A 6 mm signal cable enters a motor's encoder cover through this part, which turns its wires down into the cover and keeps water out to IP67. The datum is the middle of the front edge of the cover's flat pad, 22 mm wide and 10 mm long: four 1.7 mm screws with 3.6 mm washers stand 9 mm to each side, at 2 and 8 mm back; a gasket of 13.4 x 8.2 mm lies round the middle of the pad, and the cover's 9 x 5.2 mm window is centred 0.7 mm to the right of it, seen from the front. The cable comes from the front, 5.1 mm above the pad, through a 14 mm gland nut threaded M10 x 0.75 that squeezes a rubber bush against this part. Its jacket ends 2 mm in front of the pad, and only its five 0.7 mm wires go on, down through the window. The housing in front of the pad lies 3.2 mm lower than the pad, so the nut, which reaches 1.9 mm below the pad's level, clears it by 1.3 mm. There is 16 mm of height over the pad, and 50,000 are wanted a year.

The shape is a hollow box on a flat foot with a threaded spigot, which suits injection moulding in PBT-GF30 V0. Walls are 1.2 to 2 mm thick, with 0.7° of draft.

The foot is 22 x 10 mm and 2.5 mm thick, with 2 mm holes for the screws. The box is 13.6 mm wide, with its front corners notched by 0.6 mm. Its open underside lies within the gasket's ring.

The spigot is 10 mm across, so at 5.1 mm its lowest point clears the pad's level by 0.1 mm. It is 7 mm long and threaded over the first 4.4 mm, and its end is the face that the bush presses on. The bore is 6.4 mm at its mouth, where it passes the cable with 0.2 mm all round, and narrows with its draft to 6.2 mm at the box; 0.15 mm is left where the jacket ends. A rib above the spigot stands 1 mm forward and stops the nut before it crushes the bush. In all the hood is 12.2 mm high.

CAD program (CadQuery, mm):

```python
"""Signal hood."""

import math
import cadquery as cq

PAD_Z = 23.2  # the pad's height above the motor's axis, from which OUTLET_Z and GLAND_Z count too
OUTLET_Z = 35.4
HOOD_H = OUTLET_Z - PAD_Z
FOOT_T, FOOT_R, FOOT_EDGE = 2.5, 1.4, 2
SIGNAL_FOOT, SIGNAL_BOX, SIGNAL_SHOULDER, SIGNAL_NOTCH = (22, 10), (13.6, 0.3, 9), 3, 0.6
HOOD_WALL, HOOD_FRONT_WALL, HOOD_REAR_WALL, HOOD_EDGE_R, HOOD_DRAFT = 1.6, 2, 1.2, 0.5, 0.7
PLAQUE, PLAQUE_BACK, PLAQUE_DEPTH = (5.2, 2), 3, 0.3
LUG_W, LUG_L = 1.6, 1  # the rib that would stop the nut before it crushes the bush
HOOD_HOLE_D = 2
GLAND_Z = 28.3
GLAND_D = 10
GLAND_L = 7
GLAND_BORE = 6.4


def tan(degrees):
    return math.tan(math.radians(degrees))


def rounded(at, size, radius):
    """A rounded rectangle, level, with its middle at a point."""
    return cq.Workplane("XY", origin=at).placeSketch(cq.Sketch().rect(*size).vertices().fillet(radius))


def hood_room(box, shoulder):
    size = (box[0] - 2 * HOOD_WALL - 0.4, box[2] - box[1] - HOOD_REAR_WALL - HOOD_FRONT_WALL)
    return (
        rounded((0, box[1] + HOOD_FRONT_WALL + size[1] / 2, 0), size, 1.8)
        .extrude(HOOD_H - HOOD_WALL, taper=HOOD_DRAFT)
        .faces(">Z")
        .edges()
        .fillet(max(shoulder - HOOD_WALL, 0.6))
    )


def hood_outside(foot, box, shoulder, notch):
    """A hood on z = 0; the front edge of its foot lies at y = 0."""
    lean, half = HOOD_H * tan(HOOD_DRAFT), box[0] / 2

    def plan(z):  # with notched front corners
        d = z * tan(HOOD_DRAFT)
        x, front, step, back = half - notch - d, box[1] + d, box[1] + notch + d, box[2] - d
        r = 0.7 * notch
        return (
            cq.Workplane("XY", origin=(0, 0, z))
            .moveTo(x, front)
            .lineTo(x, step - r)
            .tangentArcPoint((x + r, step), relative=False)
            .lineTo(half + 1, step)
            .lineTo(half + 1, back)
            .lineTo(-half - 1, back)
            .lineTo(-half - 1, step)
            .lineTo(-x - r, step)
            .tangentArcPoint((-x, step - r), relative=False)
            .lineTo(-x, front)
            .close()
            .val()
        )

    return (
        cq.Workplane("XZ")
        .polyline([(-half, 0), (half, 0), (half - lean, HOOD_H), (lean - half, HOOD_H)])
        .close()
        .extrude(-(box[2] + 1))
        .edges("|Y and >Z")
        .fillet(shoulder)
        .intersect(cq.Workplane(obj=cq.Solid.makeLoft([plan(-1), plan(HOOD_H + 1)], True)))
        .faces(">Y")
        .edges("not <Z")
        .fillet(HOOD_EDGE_R)
        .faces(">Z")
        .edges("<Y")
        .fillet(HOOD_EDGE_R)
        .union(rounded((0, foot[1] / 2, 0), foot, FOOT_R).extrude(FOOT_T, taper=HOOD_DRAFT))
    )


foot = SIGNAL_FOOT
box = SIGNAL_BOX
shoulder = SIGNAL_SHOULDER
notch = SIGNAL_NOTCH

axis, root = GLAND_Z - PAD_Z, box[1] + 1

gland = (
    cq.Workplane("XZ", origin=(0, root, axis))
    .circle(GLAND_D / 2)
    .extrude(root + GLAND_L)
    .faces("<Y")
    .edges()
    .chamfer(0.4)
)
lug = (
    cq.Workplane("XZ", origin=(0, root, 0))
    .polyline([(-LUG_W / 2 - 0.05, axis), (LUG_W / 2 + 0.05, axis), (LUG_W / 2, HOOD_H), (-LUG_W / 2, HOOD_H)])
    .close()
    .extrude(root + LUG_L)
)
bore = (
    cq.Workplane("ZX", origin=(0, -GLAND_L, axis))
    .circle(GLAND_BORE / 2)
    .extrude(GLAND_L + box[1] + HOOD_FRONT_WALL + 0.6, taper=0.6)
)
plaque = rounded((0, box[2] - PLAQUE_BACK, HOOD_H), PLAQUE, 0.5).extrude(-PLAQUE_DEPTH)
# The four screws of the hood
screws = (
    cq.Workplane("XY", origin=(0, foot[1] / 2, 0))
    .rarray(foot[0] - 2 * FOOT_EDGE, foot[1] - 2 * FOOT_EDGE, 2, 2)
    .circle(HOOD_HOLE_D / 2)
    .extrude(FOOT_T)
)

result = (
    hood_outside(foot, box, shoulder, notch)
    .union(gland)
    .union(lug)
    .cut(hood_room(box, shoulder))
    .cut(bore)
    .cut(plaque)
    .cut(screws)
)
```
